- Holds one end of a robot's control box above a platform's rail. Two like brackets face each other under the box.
- Datum: the midpoint between the two brackets, at the height of the rails' tops.
- Rail: two M8 threads from above, 200 mm out from the datum and 160 mm apart.
- Box floor: 76 mm up, with two M6 threads from below, 149 mm out and 160 mm apart.
- Cables up to 14 mm thick run lengthwise under the box and must pass the bracket.
- The box weighs 15 kg with its pendant. Allow 3 g while a fork lift carries the platform.
- Indoor, dusty; 80 a year.

Rail threads and box threads lie at different heights and 51 mm apart sideways, so a Z of folded sheet reaches both. Each flange points away from the other, which leaves every screw open to a tool.

It is 4 mm S235, 224 mm wide, with two 9 mm holes below and two 6.6 mm holes above. Laser cutting and two folds make it without tools of its own.

The cables pass through a window 196 × 36 mm in the upright, with 6 mm corners. That leaves a strip 14 mm wide at each side. At 3 g each bracket carries 220 N, 26 mm from the upright: 5700 N mm on two strips of 14 × 4 mm is 77 MPa, a third of the yield.

The folds set the window's height. It ends 20 mm from each flange's outer face, where a press brake's 25 mm die needs about 18 mm. A window 44 mm high would leave only 16 mm, so its long edges would drop into the die and bulge. At 36 mm, 14 mm cables still pass.

Its edges are broken by hand, and the whole is powder coated.

The part in OpenSCAD (millimetres):

```openscad
// Box bracket. A Z with a window; x points away from the midpoint between the two brackets, and z = 0 is the ground, 172 under the rails' tops.

$fn = 96;
eps = 0.01;

CLEARANCE = [[3, 3.4], [4, 4.5], [5, 5.5], [6, 6.6], [8, 9], [10, 11], [12, 13.5], [16, 17.5]];
RAIL_TOP = 172;
CROSS_Y = 200;
MOUNT_X = [345, 505];  // the threads in rail and box, from the middle of the platform
BOX_Z = 248;
BOX_FEET = 175;

BOX_T = 4;  // sheet thickness
BOX_R = 4;  // inside radius
BOX_SCREW_Y = BOX_FEET - 26;

pitch = (MOUNT_X[1] - MOUNT_X[0]) / 2;

module rod(d, z0, z1, x = 0, y = 0) {
    translate([x, y, z0]) cylinder(d = d, h = z1 - z0);
}

// A quarter turn from angle a to angle b.
function arc(centre, r, a, b) =
    let (n = $fn / 4)
    [for (i = [0:n]) let (w = a + (b - a) * i / n) centre + r * [cos(w), sin(w)]];

// Bent sheet, in x and z.
module folded_section() {
    x0 = BOX_FEET - 42;
    x1 = CROSS_Y + 18;
    outside = BOX_R + BOX_T;
    upper = [BOX_FEET + BOX_T / 2 - outside, BOX_Z - outside];
    lower = [BOX_FEET - BOX_T / 2 + outside, RAIL_TOP + outside];
    polygon(concat(
        [[x0, BOX_Z]],
        arc(upper, outside, 90, 0),
        arc(lower, BOX_R, 180, 270),
        [[x1, RAIL_TOP + BOX_T], [x1, RAIL_TOP]],
        arc(lower, outside, 270, 180),
        arc(upper, BOX_R, 0, 90),
        [[x0, BOX_Z - BOX_T]]
    ));
}

module window() {
    z0 = RAIL_TOP + 20;
    z1 = BOX_Z - 20;
    translate([BOX_FEET, 0, (z0 + z1) / 2])
        rotate([90, 0, 90])
            linear_extrude(10, center = true)
                offset(r = 6) offset(delta = -6)
                    square([2 * 98, z1 - z0], center = true);
}

difference() {
    rotate([90, 0, 0]) linear_extrude(2 * 112, center = true) folded_section();
    window();  // its long edges stay out of the press brake's die
    for (y = [-pitch, pitch]) {
        rod(lookup(8, CLEARANCE), RAIL_TOP - eps, RAIL_TOP + BOX_T + eps, CROSS_Y, y);
        rod(lookup(6, CLEARANCE), BOX_Z - BOX_T - eps, BOX_Z + eps, BOX_SCREW_Y, y);
    }
}
```
